Front half of a toy robot's right thigh, closed by a back half at z 22. x runs from foot to head, y outward from the middle; mm.

- Knee unit, axis along y at x 67, z 22: neck 9 at y 8–10; flange 13 to y 12, with a lug 3 wide reaching 8.3 from the axis; ring with keys 16.6 × 2.5 along x, y 12–14.3, sliding 1.1 outward; spring 8 and, at its outer end, clip 10, together y 14.3–20.4; end journal 5 at y 20.5–22.
- The knee's 90° end stops on this half, at 0.45 N m.
- Hip: tongue 5.2 thick on a 3.5 pin along z at (109, 19.5). The leg spreads 0–60° and stops on the pelvis's side, y 14.
- Screws 2.3 × 8 from the back half at (81, 17.3), (99, 20.6). Its sockets there, 4.9 wide and 0.8 deep, take the ends of this half's bosses.
- The forearm, outside y 27.3, puts a tab 3 thick 2.6 into the side at x 105.8–110.4.
- The shin's heel needs x 56.5–60.5, y 22.8–25.8 free.

Everything inside lies on the plane z 22, so a half shell parted there draws straight, with bosses and seats in the core. It is ABS with 1.8 walls, 10.5 deep.

Two cheeks beside the knee's ring have half slots for its keys. Half bores of 9.2 and 5.2 carry neck and journal, the latter in a cross rib. A short rib catches the rotor's lug at 90°. The lug bears at about 7.5 mm radius, so 0.45 N m means 60 N, and the rib is 2.65 thick and runs into the front wall.

At the hip, half a slot clears the tongue. Two flats on the inner corner, 60° apart, lie against the pelvis at either end of the spread. The side wall has half the slot for the forearm's tab, and the knee end is notched for the heel. An armour plate 0.8 high is only decoration.

The part in FreeCAD (millimetres):

```python
"""Right thigh front."""

import math
import FreeCAD as App
import Part
from FreeCAD import Vector

WALL = 1.8
DRAFT, LEAST_DRAFT = 0.8, 0.6
PLAY = 0.1
PILOT_D, BOSS_D = 1.9, 4.8
SPIGOT = 0.8
LIMB_PIN_D = 3.5
TIGHT = 0.04
LIMB_EYE_D = LIMB_PIN_D - TIGHT
TOOTH_H = 0.8
RATCHET_D = 13
RATCHET_NECK_D = 9
JOURNAL_D = 5
ROOT_S = 4
RING_S = 6.3
BEARING_S = 12.5
HOUSING = 14
KEY_R = 8.3
KEY_W = 2.5
LUG_W = 3
CHEEK_R = 9.6
LUG_STOP, RING_TRAVEL = LUG_W / 2 + 0.05, TOOTH_H + 0.3
YOKE_REACH, TONGUE_R, TONGUE_T = 5.5, 3.6, 5.2
FORK_GAP = TONGUE_T / 2 + PLAY
MID = 22                    # its middle plane, where the shells part
KNEE_X = 67
HIP_X = 109
HIP_Y = HOUSING + YOKE_REACH
SPREAD = 60
HIP_TAB = (105.8, 110.4)
TAB_T = 3
TAB_REACH = 2.6
KNEE_TAB_X, KNEE_TAB_Y = 60.5, (22.8, 25.8)
THIGH_IN, THIGH_OUT, THIGH_DEPTH = 8, 26.6, 10.5
THIGH_SCREWS = [(81, 17.3), (99, 20.6)]
THIGH_PLATE = [(68, 13), (72, 11), (86, 11), (93, 17.5), (93, 23.6), (72, 23.6), (68, 21.6)]


def spot(u, v, level, axis):
    """The point (u, v) of a sketch across that axis: (x, y) across z, (x, z) across y."""
    return Vector(u, v, level) if axis == "z" else Vector(u, level, v)


def outline(points, level, axis="z", inset=0):
    """A closed sketch through points (u, v) or (u, v, corner radius), moved in by inset."""
    flat = [Vector(p[0], p[1], 0) for p in points]
    hand = math.copysign(1, sum(a.cross(b).z for a, b in zip(flat, flat[1:] + flat[:1])))
    corners = []
    for k, p in enumerate(points):
        a = flat[k] - flat[k - 1]
        b = flat[(k + 1) % len(flat)] - flat[k]
        a.normalize()
        b.normalize()
        at = flat[k] + Vector(-a.y - b.y, a.x + b.x, 0) * (hand * inset / (1 + a.dot(b)))
        if len(p) == 2:
            corners.append([at])
            continue
        turn = math.acos(a.dot(b))
        radius = max(p[2] - inset * math.copysign(1, hand * a.cross(b).z), 0.1)
        leg = radius * math.tan(turn / 2)
        inward = b - a
        inward.normalize()
        middle = at + inward * (radius * (1 / math.cos(turn / 2) - 1))
        corners.append([at - a * leg, middle, at + b * leg])
    corners = [[spot(p.x, p.y, level, axis) for p in corner] for corner in corners]
    edges = []
    for corner, following in zip(corners, corners[1:] + corners[:1]):
        if len(corner) > 1:
            edges.append(Part.Arc(*corner).toShape())
        edges.append(Part.makeLine(corner[-1], following[0]))
    return Part.Wire(edges)


def lean(depth, draft=DRAFT):
    return depth * math.tan(math.radians(draft))


def prism(points, start, end, axis="z", draft=DRAFT, inset=0, bevel=0):
    """A sketch at start, extruded to end: it narrows by draft (grows, if negative), and its far edge has a bevel."""
    knee = end - bevel
    levels = [(start, inset), (knee, inset + lean(knee - start, draft))]
    if bevel:
        levels.append((end, levels[1][1] + bevel))
    return Part.makeLoft([outline(points, level, axis, by) for level, by in levels], True, True)


def post(at, d, start, end, axis="z", draft=0):
    """A round post or bore, d across at start."""
    base, way = spot(*at, start, axis), spot(0, 0, 1, axis)
    if draft:
        return Part.makeCone(d / 2, d / 2 - lean(end - start, draft), end - start, base, way)
    return Part.makeCylinder(d / 2, end - start, base, way)


def rect(u0, u1, v0, v1):
    return [(u0, v0), (u1, v0), (u1, v1), (u0, v1)]


def polar(at, radius, angle):
    return at[0] + radius * math.cos(math.radians(angle)), at[1] + radius * math.sin(math.radians(angle))


def rib(points, top, root):
    """A rib that thickens from its top to its root."""
    return prism(points, top, root, draft=-LEAST_DRAFT)


def plate(points, face, rise, slope=20):
    """An armour plate that stands out of a face by rise."""
    return prism(points, face - 0.5, face + rise, draft=slope)


def screw_pilot(at, seam, root):
    return post(at, PILOT_D, seam - 1, root - 0.2, draft=0.55)


def boss(at, seam, root):
    """A screw boss from the shell at root to the seam, which its spigot passes."""
    return post(at, BOSS_D, seam - SPIGOT, root + 0.6, draft=-DRAFT)


def ratchet_cheeks(x, y, outside):
    """Two ribs beside a ratchet's ring, which take its keys."""
    near, span = RATCHET_D / 2 + 0.2, (y + ROOT_S + 0.35, y + BEARING_S + 0.5)
    return [rib(rect(x - CHEEK_R, x - near, *span), MID - 1, outside),
            rib(rect(x + near, x + CHEEK_R, *span), MID - 1, outside)]


def ratchet_seats(x, y):
    """Half bores for a rotor's neck and journal, and the way in which the ring's keys slide."""
    return [post((x, MID), RATCHET_NECK_D + 2 * PLAY, y - 1, y + WALL + 0.3, "y"),
            post((x, MID), JOURNAL_D + 2 * PLAY, y + BEARING_S - 0.5, y + HOUSING + 0.2, "y"),
            prism(rect(x - KEY_R - 0.15, x + KEY_R + 0.15, y + ROOT_S, y + RING_S + RING_TRAVEL),
                  MID - 1, MID + KEY_W / 2 + PLAY, draft=0)]


def tab_slot(x0, x1, wall_y):
    """Half the slot for a locking tab, through a side wall at its seam."""
    return prism(rect(x0, x1, wall_y - TAB_REACH - 0.6, wall_y + 1), MID - 1, MID + TAB_T / 2 + 0.05, draft=LEAST_DRAFT)


def make_thigh_front_right():
    """Two flats at the hip end the spread on the pelvis."""
    outside, end, inner = MID + THIGH_DEPTH, KNEE_X - THIGH_DEPTH, HOUSING + 1.5 * PLAY
    heel = (HIP_X + (HIP_Y - inner) * math.tan(math.radians(SPREAD / 2)), inner)
    plan = [(end, THIGH_IN), (88, THIGH_IN), (94.6, inner), (*heel, 5.2), polar(heel, 9, SPREAD),
            (HIP_X + 3.5, THIGH_OUT), (end, THIGH_OUT)]
    knee_side = [(end - 4, MID - 4), (end - 4, MID + 0.2), (end + 10.3, outside + 4), (130, outside + 4), (130, MID - 4)]
    track, clear = (THIGH_IN + 1, THIGH_IN + ROOT_S + 0.5), RATCHET_D / 2 + 0.3

    ribs = [rib(rect(KNEE_X - CHEEK_R - 0.2, KNEE_X + CHEEK_R + 0.2, THIGH_IN + BEARING_S, THIGH_IN + HOUSING), MID - 1, outside),
            *ratchet_cheeks(KNEE_X, THIGH_IN, outside),
            post((HIP_X, HIP_Y), 7.6, MID - 1, outside, draft=-LEAST_DRAFT)]
    # the rotor's lug stops here with the knee bent
    ribs.append(rib(rect(KNEE_X - 4.2, KNEE_X - LUG_STOP, *track), MID + clear, outside))

    half = prism(plan, MID, outside, bevel=1.6).common(prism(knee_side, 0, 40, "y", draft=0))
    hollow = prism(plan, MID - 0.5, outside - WALL, inset=WALL, bevel=0.5)
    hollow = hollow.common(prism(knee_side, 0, 40, "y", draft=0, inset=WALL))
    for solid in ribs:
        hollow = hollow.cut(solid)
    half = half.cut(hollow)

    for solid in ratchet_seats(KNEE_X, THIGH_IN):
        half = half.cut(solid)
    half = half.cut(prism(rect(HIP_X - TONGUE_R - 0.5, HIP_X + 12, HOUSING - 1, HIP_Y + TONGUE_R + 0.6),
                          MID - 1, MID + FORK_GAP, draft=LEAST_DRAFT))
    half = half.cut(post((HIP_X, HIP_Y), LIMB_EYE_D, MID + FORK_GAP - 0.2, outside + 1, draft=-LEAST_DRAFT))
    half = half.cut(tab_slot(HIP_TAB[0] - 0.5, HIP_X + 12, THIGH_OUT))

    for at in THIGH_SCREWS:
        half = half.fuse(boss(at, MID, outside - WALL))
        half = half.cut(screw_pilot(at, MID, outside - WALL))

    # the shin's heel lies here
    half = half.cut(prism(rect(end - 1, KNEE_TAB_X + 0.4, KNEE_TAB_Y[0] - 0.4, THIGH_OUT + 1),
                          MID - 1, outside + 1, draft=-LEAST_DRAFT))
    half = half.fuse(plate(THIGH_PLATE, outside, 0.8))
    return half.removeSplitter()


result = make_thigh_front_right()
Part.show(result)
```
